Each drive axle of our store robot is a stack, drawn tight by one M6 screw at its end: shoulder, bearing, spacer, bearing, spacer, wheel hub. Design the spacer, one design for both places.

Measured along the axle from the shoulder, the first gap runs from 12 to 22 mm and the second from 34 to 44 mm. The axle is 20.01 mm at the first gap and 19.98 mm at the second. The bearings are size 6004. Their inner rings are 27 mm across at the face, and their outer rings and seals must not be touched. In the second gap a fixed steel shield with a 30 mm hole surrounds the axle.

The screw can clamp with 9 kN. The spacer turns with the axle, indoors, near thread and dust from the floor. Two axles per robot make 1,200 spacers a year.

Both gaps are 10 mm, so one plain sleeve serves. It passes the clamp force from ring to ring and on to the hub, which calls for square ends and a hard-wearing metal. Free-cutting steel turned from bar gives both cheaply, and blackening keeps off rust without adding length.

The bore is 20.1 mm, a free slide over the axle's 20.01 mm. The outside is 26 mm. That stays 0.5 mm inside the edge of the bearing's inner ring all round, so it cannot rub the seal, and it leaves 2 mm to the shield for a running gap.

One end has a 0.5 mm chamfer outside, which brings the smaller face to 174 mm². At 9 kN that is 52 MPa, far below the steel's yield. Tumbling takes off the burrs that would otherwise hold a bearing out of square.

The model, in build123d:

```python
"""Bearing spacer."""

from build123d import *

AXLE_D = 20
SPACER_L = 10
COLLAR_D = 26
LEAD_IN = 0.5
ON = (Align.CENTER, Align.CENTER, Align.MIN)
CUT = Mode.SUBTRACT


def rod(d, z0, z1, mode=Mode.ADD, at=((0, 0),)):
    with Locations(*[(x, y, min(z0, z1)) for x, y in at]):
        Cylinder(d / 2, abs(z1 - z0), align=ON, mode=mode)


def rims(part, d, z):
    """The round edges of that diameter at that height."""
    return [e for e in part.edges().filter_by(GeomType.CIRCLE) if abs(e.radius - d / 2) < 0.002 and abs(e.arc_center.Z - z) < 0.002]


SPACER_BORE = AXLE_D + 0.1
d = COLLAR_D
bore = SPACER_BORE
length = SPACER_L

with BuildPart() as ring:
    rod(d, 0, length)
    chamfer(rims(ring, d, length), LEAD_IN)
    rod(bore, 0, length, CUT)

result = ring.part
```
